For a guitar tuner we need the worm that the player's key turns; six a guitar, 18,000 a year.

Positions run along the worm's axis, outward from the string post's axis. The wheel has 18 teeth, module 0.5 and 9.03 mm pitch diameter; its axis is 7.55 mm away, at right angles. Turning the key anticlockwise, seen from outside, must tighten the string, which takes a left-hand thread.

The inner bearing is a 3.5 mm bore from -8.2 to -5.8 mm. A thrust washer, 3.5 mm bore, ends at -5.3 mm. The outer bearing is a 4 mm bore from 5 to 13 mm; the worm enters through a 7.5 mm hole before that bearing is fitted. The key's hub has a 3.5 mm bore from 15 to 23 mm.

The string loads the worm with 76 N inward and must never turn it. A knock puts 70 N sideways on the key at 35 mm.

The knock decides the material. It acts 20 mm beyond the hub's mouth, and on the 3.5 mm end that makes 1,400 / 4.3 = 326 MPa. Cold-drawn free-cutting steel yields at roughly 400 MPa and still turns easily.

The centre distance leaves a 6 mm pitch diameter. A single-start thread then has a lead angle of 4.8 degrees, low enough for friction to hold the string. The thread is 7 mm outside, so it passes the 7.5 mm hole.

Plain 4.7 mm shoulders, just under the thread's root, lie at both ends. They let the threading tool run out, and the inner one carries the 76 N onto the washer at about 10 MPa. The outer shoulder stops 0.2 mm short of its bearing, which gives end play.

The journals run 0.05 mm under their bores. The outer end is knurled 0.03 mm oversize and pressed into the key.

CAD program (build123d, mm):

```python
"""Worm."""

import math
from build123d import *

HUB_Y = 15
MODULE = 0.5
WORM_PITCH_D = 6
BACKLASH = 0.05
PRESSURE = 20
HELIX = -math.degrees(math.asin(MODULE / WORM_PITCH_D))  # left hand: a key turned anticlockwise raises the pitch
LEAD = math.pi * MODULE / math.cos(math.radians(HELIX))
WORM_D, WORM_ROOT = WORM_PITCH_D + 2 * MODULE, WORM_PITCH_D - 2.5 * MODULE
WORM_TIP = LEAD / 2 + BACKLASH - 2.5 * MODULE * math.tan(math.radians(PRESSURE))  # width of the groove's floor
SHIM_T = 0.5
PLAY = 0.05
LUGS = [(-8.2, -5.5), (5, 10)]
THRUST_Y = -5.8
COLLAR_Y = 5
JOURNAL, STEM, KNURL, KNURL_L, KNURL_GRIP = 3.5, 4, 3.5, 8, 0.03  # reamed bores that the worm runs or is pressed in
SHOULDER_D, SHOULDER_L, WORM_PLAY = 4.7, 0.8, 0.2  # plain shoulders, clear of the thread, take the thrust
WORM_ENDS = THRUST_Y + SHIM_T, COLLAR_Y - WORM_PLAY  # the string drives the worm inward, onto the thrust washer


def outline(corners):
    """A face from corners (x, y, radius)."""
    with BuildSketch() as sketch:
        Polygon(*[c[:2] for c in corners], align=None)
        for x, y, radius in corners:
            if radius:
                fillet(sketch.vertices().sort_by_distance((x, y, 0))[0], radius)
    return sketch.face()


def turned(corners):
    """A solid of revolution about z from corners (r, z) or (r, z, radius)."""
    with BuildPart() as part:
        with BuildSketch(Plane.XZ):
            add(outline([(*c, 0)[:3] for c in corners]))
        revolve(axis=Axis.Z)
    return part.part


def worm_profile():
    """Along z, which points outward; z = 0 lies at the wheel. The outer end is knurled."""
    journal, stem, knurl, tip = (JOURNAL - PLAY) / 2, (STEM - PLAY) / 2, (KNURL + KNURL_GRIP) / 2, WORM_D / 2
    (inner, outer), start, end, shoulder = WORM_ENDS, LUGS[0][0], HUB_Y + KNURL_L, SHOULDER_D / 2
    z0, z1 = inner + SHOULDER_L, outer - SHOULDER_L
    return [(0, end), (knurl - 0.3, end), (knurl, end - 0.3), (knurl, HUB_Y), (stem, HUB_Y - 0.5), (stem, outer), (shoulder, outer),
            (shoulder, z1), (tip - 0.5, z1), (tip, z1 - 0.5), (tip, z0 + 0.5), (tip - 0.5, z0), (shoulder, z0), (shoulder, inner),
            (journal, inner), (journal, start), (0, start)]


root, tip = WORM_ROOT / 2, WORM_D / 2
flank = (tip + 0.1 - root) * math.tan(math.radians(PRESSURE))
with BuildPart() as groove:
    with BuildLine():
        Helix(LEAD, LEAD, root, lefthand=True)
    with BuildSketch(Plane.XZ):
        Polygon((root, -WORM_TIP / 2), (tip + 0.1, -WORM_TIP / 2 - flank), (tip + 0.1, WORM_TIP / 2 + flank), (root, WORM_TIP / 2), align=None)
    sweep(is_frenet=True)
with BuildPart() as worm:
    add(turned(worm_profile()))
    for turn in range(-4, 3):
        with Locations((0, 0, (turn + 0.5) * LEAD)):
            add(groove.part, mode=Mode.SUBTRACT)

result = worm.part
```
